In a robot's wrist, a Ø56 mm yaw actuator sits just ahead of two cheeks that tilt it. This piece joins the actuator to the cheeks. Datum: the centre of the actuator's front face, which looks down; y rearward.

- Actuator: six M3 on a 50 mm circle, at 30°, 90° and so on from X. Its Ø35 flange turns.
- A bracket on that flange turns from 5.2 mm below the face downward, within a 28.5 mm radius. From 25 mm down it widens and swings further out.
- Cheeks: inner faces 65.5 mm apart. Shoulder screws at y = 33.25, 3.5 and 20 mm below the face. Their Ø4 shanks enter 2.5 mm, followed by 5 mm of M3.
- A cable guide on the rear needs two M3, 40 mm apart, 6.5 mm below the face.
- One cheek alone drives the tilt, with 7 N m at peak.
- 400 a year.

Only 5.2 mm is free under the actuator, while the cheeks' screws reach 20 mm down. That leads to an L: a thin ring under the face and a deep wall behind the swinging bracket.

The ring is 4.5 mm thick with a Ø36 bore, 0.7 mm above the bracket. All six heads are sunk 3 mm from below. The three front seats are notches open to the rim; the three near the wall are closed counterbores.

The wall is 6 mm thick, 24 mm high and 65.5 mm wide, so it fills the space between the cheeks. Its inner face stands 1.75 mm outside the 28.5 mm sweep. At 7 N m the driven end's two screws, 16.5 mm apart, carry 7 / 0.0165 = 424 N each, or 34 MPa on a Ø4 shank. Reamed seats let the shanks take that load, not the threads.

Milling from 6061-T6 makes ring and wall in one piece in two set-ups, with the end holes done in a jig. Two spare M3 threads sit in the front rim; they and the cable guide's two holes are drilled from three more sides.

The part in build123d (millimetres):

```python
"""Yaw seat. Ring under the yaw actuator's front face, with the wall that the tilt cheeks hold."""

from math import acos, cos, pi, radians, sin
from build123d import *

M3, TAP_DRILL, CLEAR = 3, 2.5, 3.4
HEAD_BORE = 6
HEAD_H = 3
NOTCH_W = 6.6
THREAD_DEEP, RUNOUT = 7.5, 1.5  # blind threads
DOWEL = 4
DOWEL_DRILL = 3.8
FITTED_SHANK = 4
FITTED_THREAD = 5
REAM_SHORT = 0.6
SMALL_R = 28
SMALL_L = 44.5
FLANGE_PROUD = 1
FRONT_PCD, FRONT_ANGLES = 50, range(0, 360, 60)
FLANGE_ROOM = 36
RING_T = 4.5
HUB_T = 6
IDLER_T = 7
SMALL_HALF = (SMALL_L + IDLER_T) / 2
SMALL_FORK = SMALL_HALF + FLANGE_PROUD + HUB_T
GUIDE_PITCH = 40
WALL_Y, WALL_T, WALL_H, WALL_SCREWS, WALL_GUIDE = 33.25, 6, 24, (3.5, 20), 6.5
RIM_HOLES, RIM_THREAD = (249, 291), 5  # spare threads in the yaw seat's rim
DOWN = (Align.CENTER, Align.CENTER, Align.MAX)
FLIP = Rot(180, 0, 0)


def polar(r, angle):
    return r * cos(radians(angle)), r * sin(radians(angle))


def circle_of(d, angles, z=0, turn=0):
    """Places on a bolt circle."""
    return [Pos(*polar(d / 2, a + turn), z) for a in angles]


def facing(origin, way):
    """A place on a face whose outward normal is way."""
    return Location(Plane(origin, z_dir=way))


def from_below(places):
    return [at * FLIP for at in places]


def drill(places, d, depth):
    with Locations(*places):
        Cylinder(d / 2, depth, align=DOWN, mode=Mode.SUBTRACT)


def tap(places, depth=THREAD_DEEP):
    drill(places, M3, depth)
    drill(places, TAP_DRILL, depth + RUNOUT)


def edge_holes(places, d, drilled, depth):
    """Reamed holes in an edge, which end in the drill's point"""
    drill(places, d, depth)
    drill(places, drilled, depth + REAM_SHORT)
    with Locations(*places), Locations((0, 0, -depth - REAM_SHORT)):
        Cone(0, drilled / 2, 0.3 * drilled, align=DOWN, mode=Mode.SUBTRACT)


def belt(*wheels):
    """The outline that wraps circles (x, y, r), listed anticlockwise."""
    with BuildSketch() as s:
        corners = []
        for (x0, y0, r0), (x1, y1, r1) in zip(wheels, wheels[1:] + wheels[:1]):
            run = Vector(x1 - x0, y1 - y0)
            out = run.normalized().rotate(Axis.Z, -acos((r0 - r1) / run.length) * 180 / pi)
            corners.append((Vector(x0, y0) + out * r0, Vector(x1, y1) + out * r1))
        with BuildLine():
            for (a, b), (c, _) in zip(corners, corners[1:] + corners[:1]):
                Line(a, b)
                TangentArc(b, c, tangent=b - a)
        make_face()
    return s.sketch


def slot(a, b, width):
    return belt((*a, width / 2), (*b, width / 2))


def pocket(sketch, top, deep):
    extrude(Plane.XY.offset(top) * sketch, deep, dir=(0, 0, -1), mode=Mode.SUBTRACT)


def head_notch(angle):
    """The seat of a screw on an actuator's front circle, open to the rim."""
    return slot(polar(FRONT_PCD / 2, angle), polar(FRONT_PCD / 2 + 10, angle), NOTCH_W)


with BuildPart() as p:
    with BuildSketch() as s:
        Circle(SMALL_R)
        Rectangle(2 * SMALL_R, WALL_Y, align=(Align.CENTER, Align.MIN))
        with Locations((0, WALL_Y)):
            Rectangle(2 * SMALL_FORK, WALL_T)
        fillet(s.vertices().filter_by(lambda v: abs(abs(v.X) - SMALL_R) < 0.01 and v.Y > 1), 4.2)
        Circle(FLANGE_ROOM / 2, mode=Mode.SUBTRACT)
    extrude(amount=-RING_T)
    with Locations((0, WALL_Y)):
        Box(2 * SMALL_FORK, WALL_T, WALL_H, align=DOWN)
    for angle in (210, 270, 330):
        pocket(head_notch(angle), HEAD_H - RING_T, HEAD_H)
    drill(circle_of(FRONT_PCD, FRONT_ANGLES, 0, 90), CLEAR, RING_T)
    drill(from_below(circle_of(FRONT_PCD, (30, 90, 150), -RING_T)), HEAD_BORE, HEAD_H)
    ends = [facing((side * SMALL_FORK, WALL_Y, -down), (side, 0, 0)) for side in (1, -1) for down in WALL_SCREWS]
    tap(ends, FITTED_SHANK + FITTED_THREAD)
    edge_holes(ends, DOWEL, DOWEL_DRILL, FITTED_SHANK - 1)
    tap([Rot(0, 0, angle) * facing((SMALL_R, 0, -RING_T / 2), (1, 0, 0)) for angle in RIM_HOLES], RIM_THREAD)
    drill([facing((side * GUIDE_PITCH / 2, WALL_Y + WALL_T / 2, -WALL_GUIDE), (0, 1, 0)) for side in (1, -1)], M3, WALL_T)

result = p.part
```
